Inside a robot's forearm, this shaft takes the last axis's drive from its motor to the wrist. Distances run from the motor's mounting face. A coupling's clamp hub for a 12 mm shaft grips from 36 to 50 mm. A ball bearing, 12 × 24 × 6, sits from 52 to 58 and locates the shaft. A bush bored 12.06 steadies it from 340 to 355, and a splined sleeve bored 11.94 begins at 632 and has 13 mm of plain seat. The sleeve has no bearing of its own: the wrist's 12 mm shaft plugs into it and carries it, and that shaft's first bush begins at 670. Between bearing and sleeve the shaft runs in a tube bored 14.2. It turns at up to 4,500 rpm and carries 4 N·m at peak. We need 1,500 a year.

With 4 N·m to carry, strength is no issue: at 12 mm the shear stress is about 12 MPa. Whirling matters more. The longest free span is 315 mm, from the bush to the wrist's first bush, with the sleeve counted as plain shaft. That puts the first critical speed near 14,600 rpm, still three times the running speed.

The shaft is therefore plain C45, sawn 610 mm long from ground 12 mm h6 stock, from 34 to 644. It has no keys, shoulders or threads. Only the ends are worked, both ground to 11.96 mm. At the rear, over 25 mm, this leaves room for a film of retaining compound under the bearing, and the coupling clamps on the same length. At the front, over 20 mm, it gives the 11.94 sleeve 0.02 mm of interference for a shrink fit. Small 0.3 mm chamfers lead it into bush and bearing.

The model, in CadQuery:

```python
"""Drive shaft 6."""

import cadquery as cq

d, start, end = 12, 34, 644
seat = (34, 59)
BOND_GAP = 0.02
SLEEVE_SEAT_L = 20

r = d / 2

result = (
    cq.Workplane("XZ")
    .polyline([
        (0, start),
        (r - BOND_GAP, start),
        (r - BOND_GAP, seat[1]),
        (r, seat[1] + 0.2),
        (r, end - SLEEVE_SEAT_L - 0.2),
        (r - BOND_GAP, end - SLEEVE_SEAT_L),
        (r - BOND_GAP, end),
        (0, end),
    ])
    .close()
    .revolve(360, (0, 0), (0, 1))
    .faces("<Z or >Z")
    .edges()
    .chamfer(0.3)
)
```
